Design the upper spring seat of a suspension strut; eight go into each tracked robot, 240 a year in all.

From the strut's axis outward, it meets these neighbours:
- an M16 shank through its middle, which joins a rod end above to a damper rod below;
- the rod end's neck, which supports it from above over 17 x 26 mm;
- a key on the damper rod, 6 mm wide, 4 high, reaching 12.5 mm from the axis in the direction of the neck's 17 mm side. The seat must hold this key, so that the damper can't turn while the rod end is screwed in;
- the spring, 52 mm outside, of 10 mm wire, which pushes up with 5.1 kN at full bump;
- a stainless 304 cover tube of 76 mm bore, which hangs from the seat.

The outside of the strut stands in flame at times.

A spring pushing at 42 mm mean diameter against a neck only 17 mm wide bends this plate over the neck, so bending sets its thickness.

Half the spring's load, 2.55 kN, acts 13.4 mm from the middle, and half the support about 5 mm from it. That makes 21 N m across the hole. With 59.2 mm of metal left there, 6 mm of thickness gives 60 MPa. At 3 mm it would be 240, above the yield of stainless 304.

The outline is flat and simple, so it is laser-cut from 6 mm plate:
- 75.7 mm across, which leaves 0.15 mm a side in the tube's nominal bore for the weld;
- a 16.5 hole for the M16 shank;
- a notch 6.4 wide that runs out of the hole to 13 mm from the axis, and takes the damper's key.

Cutting the notch with the hole saves any second operation. The welded tube then serves as the grip that stops the damper from turning.

A gap of 0.05 mm a side would be too tight. Laser cutting varies by about 0.1 mm and the bore of such a tube by a few tenths, so some seats wouldn't go in. The disc is therefore 0.3 mm smaller than a true 76 mm bore, and the weld bridges that gap. Before the plate is cut, measure the tubes: if the smallest bore is under 76 mm, make the disc 0.3 mm smaller than that bore.

CAD program (build123d, mm):

```python
"""Shroud floor."""

from functools import cache
from build123d import *

EYE_BORE = 16
SHROUD_D = 80
CAN_WALL = 2
SEAT_T = 6
DAMPER_KEY = (6, 12.5)


def can_floor(d, drains=()):
    """A spring seat, welded into the end of its tube. A notch takes the damper's key, so that the can holds it while the eye is tightened."""
    (wide, reach), r = DAMPER_KEY, d / 2 - CAN_WALL - 0.15  # the disc is 0.3 under the tube's nominal bore, or 0.3 under the smallest measured bore if that is smaller
    with BuildPart() as p:
        with BuildSketch():
            Circle(r)
            Circle(EYE_BORE / 2 + 0.25, mode=Mode.SUBTRACT)
            Rectangle(reach + 0.5, wide + 0.4, align=(Align.MIN, Align.CENTER), mode=Mode.SUBTRACT)
            for s in drains:
                with Locations((0, s * r)):
                    Circle(5, mode=Mode.SUBTRACT)
        extrude(amount=SEAT_T)
    return p.part


@cache
def make_shroud_floor():
    return can_floor(SHROUD_D)


result = make_shroud_floor()
```
